We need a pan under the robot's chassis that encloses the drive and catches the wheel carriers when the robot is lifted.

Datum: floor, midway between the wheels; x forward and back, y sideways. The chassis underside is at z = 100, with M5 threads at x ±107, y ±158. Wheels are 150 × 42 at y ±142, axles at z = 75, moving 10 mm up and down. Brakes of 88 diameter on the same axles fill y 102 to 120. The carriers reach x ±79. Their undersides drop to z = 35, where rubber stops 3 mm high, standing on your part at x ±42, y ±91, must catch them with 113 N per carrier.

Stay inside x ±130, clear of the castors, and y ±178, inside the skirts. Keep 25 mm above the floor. Motor cables loop inside. Wet floors, and hands reach underneath in service. 200 a year.

The stops fix the floor of the pan: 35 less 3 puts its upper face at 32. In 2 mm S235 the underside is then 30 mm above the ground. At 200 a year, laser cutting and folding needs no tool.

The pan is 190 × 350 mm, 14 mm clear of the carriers at each end. Its end walls turn out into 22 mm lips that lie under the chassis and take the four screws in 6.6 mm holes, wide enough for folding errors.

Each wheel slot is 142 × 48. With the wheel fully down, its chord at the floor's upper face is 135 mm, which leaves 3.6 mm at each end. A second opening, 66 × 28, runs into it for the brake.

Each stop takes 57 N, 51 mm from the wall. On a strip only 60 mm wide that is 2,900 / 40 = 73 MPa. Cut edges are brushed for the hands, and the tray is powder coated black. Broken on its long edges alone, the pan would stay sharp at its four lower corners, on the side bends' ends and the 4 mm steps above them, where hands reach underneath. So the flat blank is brushed on both faces before it is folded, which breaks every cut edge by 0.3 mm, these and the lips' 20 mm ends, close to the screws, included. The program draws the break on all but the short edges of corners and screw holes.

The part in build123d (millimetres):

```python
"""Drive tray. z starts at its underside, 30 above the floor."""

from build123d import *

UP = (0, 0, 1)
SIDES = (-1, 1)
ON, CUT = (Align.CENTER, Align.CENTER, Align.MIN), Mode.SUBTRACT
WIDE = {4: 5.5, 5: 6.6}  # holes that meet across bends and welds


def grid(xs, ys):
    return [(x, y) for x in xs for y in ys]


def about(centre, half):
    return (centre - half, centre + half)


SHEET = 2
EDGE_BREAK, HAND_EDGE = 0.3, 22  # every cut edge is broken on the flat blank; the short ones of corners and screw holes are not drawn so
PLATE_Z = 100
BRAKE_NOTCH_Y = 101
TRAY_X, TRAY_Y, TRAY_Z, TRAY_LIP = 95, 175, 30, 22
TRAY_SCREW_X = 107
TRAY_SCREWS = grid(about(0, TRAY_SCREW_X), about(0, 158))
WHEEL_SLOT, BRAKE_SLOT = (142, 48), (66, 28)
WHEEL_Y = 142


def seat(point, way=UP, x=None):
    """The place at point whose z runs along way."""
    return Location(Plane(point, x_dir=x, z_dir=way))


def level(points, z):
    return [(x, y, z) for x, y in points]


def block(x, y, z, mode=Mode.ADD):
    with Locations(tuple(sum(span) / 2 for span in (x, y, z))):
        Box(*(abs(span[1] - span[0]) for span in (x, y, z)), mode=mode)


def rods(d, points, way, length, mode=Mode.ADD):
    with Locations(*[seat(p, way) for p in points]):
        Cylinder(d / 2, length, align=ON, mode=mode)


def holes(d, points, way, depth):
    rods(d, points, way, depth, CUT)


def panel(w, h, r, points=((0, 0),), plane=Plane.XY):
    """Rounded rectangles; slots where r is half the width."""
    with BuildSketch(plane) as sketch:
        with Locations(*points):
            if r >= min(w, h) / 2:
                SlotOverall(max(w, h), min(w, h), rotation=90 * (h > w))
            else:
                RectangleRounded(w, h, r)
    return sketch.sketch


def folded(points, t, plane=Plane.XZ, radii=None):
    """The section of a bent sheet: points run along one face, the metal lies on their left; inner radii are t unless given."""
    face = [Vector(p) for p in points]
    runs = [(b - a).normalized() for a, b in zip(face, face[1:])]
    lefts = [Vector(-run.Y, run.X) for run in runs]
    back = [p + (a + b) * (t / (1 + a.dot(b))) for p, a, b in zip(face, lefts[:1] + lefts, lefts + lefts[-1:])]
    with BuildSketch(plane) as sketch:
        Polygon(*[(p.X, p.Y) for p in face + back[::-1]], align=None)
        for k, r in enumerate(radii or [t] * (len(face) - 2), 1):
            outside = runs[k - 1].cross(runs[k]).Z > 0
            fillet(sketch.vertices().sort_by_distance(face[k])[0], r + t * outside)
            fillet(sketch.vertices().sort_by_distance(back[k])[0], r + t * (not outside))
    return sketch.sketch


def cut_edges(sheet, t):
    """The edges of a sheet's outline and openings, on both faces."""
    broad = [face for face in sheet.faces() if 2 * face.area > t * sum(edge.length for edge in face.edges())]
    rims = [edge for face in broad for cut in (*face.outer_wire().edges(), *face.inner_wires()) if cut.length > HAND_EDGE for edge in cut.edges()]
    return ShapeList(edge for edge in rims if rims.count(edge) == 1).sort_by(SortBy.LENGTH, reverse=True)


brushed = True

h, lip = PLATE_Z - TRAY_Z, PLATE_Z - TRAY_Z - SHEET
with BuildPart() as tray:
    extrude(folded([(-TRAY_X - TRAY_LIP, lip), (-TRAY_X, lip), (-TRAY_X, 0), (TRAY_X, 0), (TRAY_X, lip), (TRAY_X + TRAY_LIP, lip)], SHEET), TRAY_Y - 2 * SHEET, both=True)
    if brushed:
        chamfer(cut_edges(tray, SHEET), EDGE_BREAK)  # end walls and lips; the break runs on round the bends to the lips' ends
    extrude(folded([(-TRAY_Y, h), (-TRAY_Y, 0), (TRAY_Y, 0), (TRAY_Y, h)], SHEET, Plane.YZ), TRAY_X - 2 * SHEET, both=True)
    for s in SIDES:  # the side walls cover the corners
        block(about(0, TRAY_X), (s * TRAY_Y, s * (TRAY_Y - SHEET)), (3 * SHEET, h))
    extrude(panel(*WHEEL_SLOT, 3, grid((0,), about(0, WHEEL_Y - 0.5))), SHEET, mode=CUT)
    extrude(panel(*BRAKE_SLOT, 3, grid((0,), about(0, BRAKE_NOTCH_Y - 1 + BRAKE_SLOT[1] / 2))), SHEET, mode=CUT)
    holes(WIDE[5], level(TRAY_SCREWS, lip), UP, SHEET)
    if brushed:
        chamfer(cut_edges(tray, SHEET).filter_by(lambda e: abs(e.center().Y) > TRAY_Y - 2 * SHEET or e.center().Z < 2 * SHEET), EDGE_BREAK)  # side walls and wheel slots

result = tray.part
```
